A coffee pot's flat lid needs a ring under it that keeps it in the mouth when it is pushed sideways, yet lets coffee out and air in whichever way the lid is turned. Take the lid's underside as zero. The pot's bore is 90 mm, widening in the top 4.3 mm. The spout opens through the bore as a V-shaped notch, 16 mm wide at 5 mm down and 12 mm wide at 10 mm down, ending 23 mm down. A raised filter comes up to 14.8 mm below the lid and must not be struck. The ring is welded to the lid, sits in hot coffee when pouring and is washed daily. Yearly need: 20,000.

The lid has no set position, so the ring is the same all round. It is a strip of 0.6 mm stainless 304, pierced flat, rolled, seam welded and polished.

Its outside is 89.4 mm, which leaves 0.3 mm each side in the bore: enough to drop in freely, and little enough to keep the lid from wandering. It is 10 mm high. That ends 4.8 mm above the raised filter and leaves the lower 13 mm of the notch open for the main stream.

Fifty-six upright slots, 7 x 3 mm, stand 5 mm apart. About three of them face the notch in any position, adding close to 57 mm² for coffee and air. Webs of 2 mm between slots, and bands of 1.5 mm above and below, keep the strip whole while it is rolled and give the weld a continuous edge.

The model, in FreeCAD:

```python
"""Lid skirt, centred on the origin at half its height: the lid's underside is at Z = +5."""

import FreeCAD as App
import Part
from FreeCAD import Vector

BORE_R = 45
SKIRT_R, SKIRT_H, SKIRT_T = BORE_R - 0.3, 10, 0.6
POUR_SLOTS, POUR_L, POUR_W = 56, 7, 3

base = Vector(0, 0, -SKIRT_H / 2)
skirt = Part.makeCylinder(SKIRT_R, SKIRT_H, base).cut(
    Part.makeCylinder(SKIRT_R - SKIRT_T, SKIRT_H, base)
)

x = SKIRT_R - 2 * SKIRT_T
y = POUR_W / 2
z = POUR_L / 2 - y
outline = Part.Wire([
    Part.makeLine(Vector(x, y, -z), Vector(x, y, z)),
    Part.Arc(Vector(x, y, z), Vector(x, 0, POUR_L / 2), Vector(x, -y, z)).toShape(),
    Part.makeLine(Vector(x, -y, z), Vector(x, -y, -z)),
    Part.Arc(Vector(x, -y, -z), Vector(x, 0, -POUR_L / 2), Vector(x, y, -z)).toShape(),
])
slot = Part.Face(outline).extrude(Vector(3 * SKIRT_T, 0, 0))
slots = [
    slot.rotated(Vector(0, 0, 0), Vector(0, 0, 1), 360 * (i + 0.5) / POUR_SLOTS)
    for i in range(POUR_SLOTS)
]

result = skirt.cut(slots)
Part.show(result)
```
